This is the inner half of a toy robot's right thigh; it carries the hip pivot and closes on the outer half at a flat seam. Measure inward from that seam, and back and down from the hip axis. The outer half has two 4.3 mm posts with 1.6 mm pilot holes, 9.6 mm forward and 5.6 mm down, and 9.5 mm forward and 53.5 mm down. The pelvis offers an 11.15 mm bearing from 11.7 to 13.8 mm inward. Behind it a lever with a 9.1 mm wide keyed socket, 14 to 17.2 mm inward, must turn with the thigh. A fixed 3 mm rod crosses 11 mm behind and 8 mm below the axis and has to end the swing at 13° each way, even under a 0.45 N m twist. On the rod, astride the seam, hangs a 6 mm wide link that runs down to a pin 11 mm behind and 8 mm below the knee; its ends swing out through the back of the thigh. The shin's 7 mm tube is the knee pivot, 48 mm down, between cheeks 8.6 mm from the seam. Two 0.8 mm wires pass beside the hip, and their plug has to go through this half at assembly. We need 200,000 a year.

The half has to be shell, hip pivot and stop at once, which suits one ABS injection moulding with a 2 mm wall, drawn square to the seam.

The pivot is an 11 mm trunnion on the inner face. Two flats, 9 mm apart, key it to the lever, and a screw down its 6 mm bore holds the lever on. The bore also keeps the trunnion from being a thick lump. Its root runs into the shell with three gussets, which spread a side load on the leg.

A window with four straight sides lets the 3 mm rod through, and its ends stop the swing. The rod lies 13.6 mm from the axis, so 0.45 N m presses with 33 N. The round rod meets the straight end along a line, so the ABS, which yields at about 45 MPa, gives way until the rod bears 33 / (2 x 45) = 0.37 mm wide. That is a dent of 0.37² / (8 x 1.5) = 0.01 mm, to which the draft adds up to 0.02 mm at one edge, so the stop holds. A flat 11 mm from the seam clears the pelvis. Two slots in the back, 3.8 mm deep from the seam, let the link swing out.

Two 7 mm wells take the outer half's posts and the screw heads. The knee tongue reaches 8.5 mm inward and has a 7.3 mm eye. A hole passes the wires; it is 6 mm wide so that their plug goes through too.

CAD program (build123d, mm):

```python
"""Right thigh inner."""

import math
from bisect import bisect
from functools import cache
from itertools import accumulate
from build123d import *

OUTER = 1
INNER = -1
WALL, LEG_WALL, DRAFT = 1.5, 2, 1
FAR = 45  # a length that runs out of any shell
CLEAR_D = 2.3
BOSS_D = 4.3
WELL_D = 7
WELL_BORE = 4.4
SPIGOT, SEAT, CORE_DRAFT = 0.8, 2.3, 0.6
KNEE_EYES = {OUTER: 4.65, INNER: 7.3}
LEG_X, THIGH, STRIDE = 29, 48, 13
LINK = (11, -8)  # the parallel link's pins, from hip and knee
LINK_WIDE = 6
ROD_D = 3
THIGH_ROWS = [(-50, -21, 15, 15, 14.5, 3.6), (-42, -21, 15.5, 15, 14.5, 3.6), (-30, -20, 16.5, 15.4, 15, 3.3), (-16, -18.5, 16.5, 15.2, 15, 3.1), (-8, -16.8, 16, 14.4, 13.8, 2.9),
              (0, -14.7, 14.5, 13, 11.6, 2.7), (5, -13, 12.5, 11.4, 9.4, 2.5), (10, -10, 9.5, 8.7, 6.4, 2.3), (13.5, -6, 6, 5.2, 3.4, 2.1), (14.8, -2.5, 2.5, 2, 1.3, 2)]
THIGH_END, THIGH_END_BACK, THIGH_BEVEL, HIP_FLAT, HIP_FLAT_R = -44.5, -39, [(-24, -36.5), (-19.2, -44.5)], 11, 19.5
KNEE_R = 9.7
KNEE_TONGUE = 8.5
KNEE_TONGUE_R = 16.3
KNEE_TONGUE_BACK = 5.9
THIGH_SCREWS = [(-9.6, -5.6, 8, 172, 8), (-9.5, -THIGH - 5.5, 6.5, 208, 8)]  # y, z, depth of the pilot, direction and length of its web
TRUNNION_D = 11
TRUNNION_FLATS = 9
TRUNNION_BORE = 6
TRUNNION_ROOT = -3.5
HIP_WIRE = (-3, -9.5)
LEVER_PLATE = (9.2, 11.8)
LEVER_HUB = 15


def spot(axis, u, v, level):
    """The point u, v in the plane that is square to the axis at that level."""
    return Vector({"x": (level, u, v), "y": (u, level, v), "z": (u, v, level)}[axis])


def slope(angle):
    return math.tan(math.radians(angle))


def polar(centre, radius, angle):
    return centre[0] + radius * math.cos(math.radians(angle)), centre[1] + radius * math.sin(math.radians(angle))


def oblong(u0, u1, v0, v1, radius=0):
    return [(u0, v0, radius), (u1, v0, radius), (u1, v1, radius), (u0, v1, radius)]


def outline(axis, corners, level, grow=0.0):
    """A closed wire through corners (u, v, radius), grown outward by so much."""
    points = [complex(*c[:2]) for c in corners]
    hand = math.copysign(1, sum((a.conjugate() * b).imag for a, b in zip(points, points[1:] + points[:1])))
    at = lambda p: spot(axis, p.real, p.imag, level)
    bends = []
    for k, p in enumerate(points):
        come, go = ((b - a) / abs(b - a) for a, b in ((points[k - 1], p), (p, points[(k + 1) % len(points)])))
        turn = math.atan2((go / come).imag, (go / come).real)
        out = -1j * hand * (come + go) / abs(come + go)
        p += out * grow / math.cos(turn / 2)
        convex = math.copysign(1, turn * hand)
        radius = max(corners[k][2] + grow * convex, 0.2) if corners[k][2:] and corners[k][2] else 0
        run = radius * abs(math.tan(turn / 2))
        bends.append((p - come * run, p - out * convex * radius * (1 / math.cos(turn / 2) - 1), p + go * run))
    edges = []
    for (start, middle, end), following in zip(bends, bends[1:] + bends[:1]):
        if abs(end - start) > 1e-6:
            edges.append(Edge.make_three_point_arc(at(start), at(middle), at(end)))
        if abs(following[0] - end) > 1e-6:
            edges.append(Edge.make_line(at(end), at(following[0])))
    return Wire(edges)


def tiers(axis, corners, *levels, smooth=False):
    """A loft through one outline at several (level, grow)."""
    return Solid.make_loft([outline(axis, corners, *level) for level in levels], ruled=not smooth)


def prism(axis, corners, start, end, draft=DRAFT, grow=0.0):
    """An extrusion that has the outline's size at start and narrows by the draft; a negative draft widens it."""
    if not draft:
        return Solid.extrude(Face(outline(axis, corners, start, grow)), spot(axis, 0, 0, end - start))
    return tiers(axis, corners, (start, grow), (end, grow - abs(end - start) * slope(draft)))


def post(axis, at, d, start, end, draft=0.0):
    """A round post or hole, d across at start, that narrows by the draft; a negative draft widens it."""
    plane, length = Plane(spot(axis, *at[:2], start), z_dir=spot(axis, 0, 0, end - start)), abs(end - start)
    return Solid.make_cone(d / 2, d / 2 - length * slope(draft), length, plane) if draft else Solid.make_cylinder(d / 2, length, plane)


def turned(axis, at, profile):
    """A profile of (radius, level, corner radius) revolved about the axis through at."""
    across = {"x": "z", "y": "z", "z": "y"}[axis]
    corners = [((level, r) if axis == "x" else (r, level)) + tuple(rest) for r, level, *rest in profile]
    return Solid.revolve(Face(outline(across, corners, 0)), 360, Axis((0, 0, 0), spot(axis, 0, 0, 1))).moved(Location(spot(axis, *at, 0)))


def section(axes, side, along, low, high, height, full_low, full_high, base=0.0, lean=0.0, widest=None, rise=0.0):
    """Half a section of a shell: from low to high on the parting, and so high toward the side. axes: along, across, pull."""
    widest = (low + high) / 2 if widest is None else widest
    a, b = ((2 ** (-1 / n) - 0.5) / 0.375 for n in (full_low, full_high))
    draft = height * slope(1.5 * DRAFT)
    poles = [(low, base), (low + a * draft, a * height), (widest + a * (low - widest + draft), height), (widest, height), (widest + b * (high - widest - draft), height), (high - b * draft, b * height), (high, base)]
    points = [Vector(*(dict(zip(axes, (along + lean * w + rise * (u - low), u, side * w)))[k] for k in "xyz")) for u, w in poles]
    return Wire([Edge.make_bspline(points, [0] * 4 + [0.5] * 3 + [1] * 4, 3), Edge.make_line(points[-1], points[0])])


def evenly(rows, count):
    """So many rows at even steps, on curves that pass through the given ones and never overshoot them."""
    steps = [math.hypot(b[0] - a[0], max(abs(v - u) for u, v in zip(a[1:4], b[1:4]))) for a, b in zip(rows, rows[1:])]
    rates = [[(v - u) / h for u, v in zip(a, b)] for a, b, h in zip(rows, rows[1:], steps)]
    slopes = [rates[0], *([2 * p * q / (p + q) if p * q > 0 else 0 for p, q in zip(a, b)] for a, b in zip(rates, rates[1:])), rates[-1]]
    run, out = [0, *accumulate(steps)], []
    for i in range(count):
        k = min(bisect(run, s := run[-1] * i / (count - 1)), len(steps)) - 1
        t, h = (s - run[k]) / steps[k], steps[k]
        out.append([(1 + 2 * t) * (1 - t) ** 2 * a + t * (1 - t) ** 2 * h * p + t * t * (3 - 2 * t) * b + t * t * (t - 1) * h * q for a, b, p, q in zip(rows[k], rows[k + 1], slopes[k], slopes[k + 1])])
    return out


def half(axes, side, rows, wall=0.0, count=16):
    """One half of a smooth body through rows (along, low, high, height, fullness, fullness), with draft on its ends.
    With a wall: the room inside it, which reaches past the parting."""
    if wall:
        fine, rows = evenly(rows, 240), []
        first, last = fine[0][0] + wall, fine[-1][0] - wall
        for row in ([min(max(r[0], first), last), *r[1:]] for r in fine[::4]):
            near = [(r, math.sqrt(wall**2 - (r[0] - row[0]) ** 2)) for r in fine if abs(r[0] - row[0]) < wall]
            row[1:4] = max(r[1] + d for r, d in near), min(r[2] - d for r, d in near), min(r[3] - d for r, d in near)
            if row[3] > 0.8 and row[2] - row[1] > 2 and (not rows or row[0] > rows[-1][0] + 0.01):
                rows.append(row)
    return Solid.make_loft([section(axes, side, *row, base=-0.5 * bool(wall), lean=slope(0.7 * DRAFT) * (1 - 2 * k / (count - 1))) for k, row in enumerate(evenly(rows, count))])


def limb_rows(rows, side):
    return [(z, front, back, outer if side == OUTER else inner, n, n) for z, front, back, outer, inner, n in rows]


def limb(rows, side, wall=0.0):
    """The outer or inner half of a thigh, shin or forearm."""
    return half("zyx", side, limb_rows(rows, side), wall)


def webs(axis, screws, d, start, end):
    """Ribs that tie posts of that size to a near wall, for each screw that names a direction and a length."""
    rib = lambda at, toward, length: [polar(polar(at, out, toward), 0.38 * d * way, toward + 90) for out, way in ((0, -1), (length, -1), (length, 1), (0, 1))]
    return [prism(axis, rib(at[:2], *at[3:]), start, end, -CORE_DRAFT) for at in screws if at[3:]]


def wells(axis, way, screws, level=0):
    """Tubes from this half's wall, down which the screws go."""
    return [*(post(axis, at, WELL_D, level + way, -way * FAR, -CORE_DRAFT) for at in screws), *webs(axis, screws, WELL_D, level + way, -way * FAR)]


def well_bores(axis, way, screws, level=0):
    """Room for head and driver, the hole for the shank, and the socket for the post's tip."""
    head, hole, socket = WELL_BORE / 2, CLEAR_D / 2, BOSS_D / 2 + 0.15
    bore = [(0, 2), (socket, 2), (socket, -SPIGOT), (hole, -SPIGOT), (hole, -SEAT), (head, -SEAT), (head + FAR * slope(CORE_DRAFT), -FAR), (0, -FAR)]
    return [turned(axis, at[:2], [(r, level + way * h) for r, h in bore]) for at in screws]


KNEE = (0, -THIGH)
LINK_R, LINK_ANGLE = math.hypot(*LINK), math.degrees(math.atan2(LINK[1], LINK[0]))


def thigh_body(side, wall=0.0):
    """Half a thigh with its knee tongue, or with a wall the room in it."""
    tongue = [(-KNEE_TONGUE_R, 8 - THIGH), (-KNEE_TONGUE_R, -THIGH - 9.4, KNEE_TONGUE_R), (-5.4, -THIGH - 15.7, 2), (KNEE_TONGUE_BACK, -THIGH - 4, 6), (KNEE_TONGUE_BACK, 14.5 - THIGH)]
    end = [(-30, THIGH_BEVEL[0][1]), *THIGH_BEVEL, (0, THIGH_END), (5, THIGH_END_BACK), (30, THIGH_END_BACK), (30, -70), (-30, -70)]
    with BuildPart() as body:
        add(limb(THIGH_ROWS, side, wall))
        add(prism("x", end, -side, side * 20, -DRAFT, wall), mode=Mode.SUBTRACT)
        add(post("x", KNEE, 2 * (KNEE_R + 0.4 + wall), side * (KNEE_TONGUE - 0.5 - wall), side * 20, -DRAFT), mode=Mode.SUBTRACT)
        add(prism("x", tongue, -side * 0.5 * bool(wall), side * (KNEE_TONGUE - wall), DRAFT, -wall))
        if side == INNER:  # a flat that clears the pelvis
            flat = [(0, wall - HIP_FLAT), (HIP_FLAT_R + wall / 2, wall - HIP_FLAT), (HIP_FLAT_R + 5 + wall / 2, wall - 20), (0, wall - 20)]
            add(turned("x", (0, 0), flat), mode=Mode.SUBTRACT)
    return body.part


def link_slots(side):
    """Openings in the back of the thigh, where the link's ends swing out."""
    return [prism("x", oblong(start, 25, low, high, 0.8), -side, side * (LINK_WIDE / 2 + 0.8)) for start, low, high in ((KNEE_TONGUE_BACK + 0.2, -46, -32), (10, -13.5, -2))]


@cache
def make_left_thigh_inner():
    r, tip, shoulder = TRUNNION_D / 2, LEVER_PLATE[1] - LEG_X, LEVER_HUB - LEG_X
    swing = STRIDE + 0.3 + math.degrees(math.asin(ROD_D / 2 / LINK_R))
    window = [(*polar((0, 0), r, LINK_ANGLE + way * swing), 0.5) for r, way in ((LINK_R - 1.9, -1), (LINK_R + 2.8, -1), (LINK_R + 2.8, 1), (LINK_R - 1.9, 1))]
    with BuildPart() as room:
        add(thigh_body(INNER, LEG_WALL))
        add(wells("x", OUTER, THIGH_SCREWS), mode=Mode.SUBTRACT)
        # the trunnion's root, with gussets that spread a side load on the leg
        add([post("x", (0, 0), TRUNNION_D - 1, TRUNNION_ROOT, -FAR, -CORE_DRAFT), *webs("x", [(0, 0, 0, 90, 15), (0, 0, 0, -78, 24), (0, 0, 0, 210, 8)], 2, TRUNNION_ROOT - 0.5, -FAR)], mode=Mode.SUBTRACT)
    with BuildPart() as thigh:
        add(thigh_body(INNER))
        # the trunnion that turns in the pelvis, with two flats for the hip lever
        add(turned("x", (0, 0), [(0, -7.6), (r + 1.05, -7.6), (r + 1, -HIP_FLAT - 0.5), (r + 0.02, -HIP_FLAT - 0.5), (r - 0.03, tip + 0.4), (r - 0.4, tip), (0, tip)]))
        add([prism("x", oblong(way * TRUNNION_FLATS / 2, way * (r + 1), -r, r), shoulder + 0.05, tip - 1, 0) for way in (-1, 1)], mode=Mode.SUBTRACT)
        add(room.part, mode=Mode.SUBTRACT)
        add([post("x", (0, 0), TRUNNION_BORE, 0, tip + WALL, DRAFT), post("x", (0, 0), CLEAR_D, -5, tip - 1)], mode=Mode.SUBTRACT)
        add([*well_bores("x", OUTER, THIGH_SCREWS), post("x", KNEE, KNEE_EYES[INNER], -1, -20), *link_slots(INNER)], mode=Mode.SUBTRACT)
        # the link rod's window, whose ends stop the stride, and the way for the motor's lead
        add([prism("x", window, -2.5, -20, -CORE_DRAFT, -0.03), post("x", HIP_WIRE, 6, -5, -20)], mode=Mode.SUBTRACT)
    return thigh.part


piece = make_left_thigh_inner()

result = mirror(piece, Plane.YZ)
```
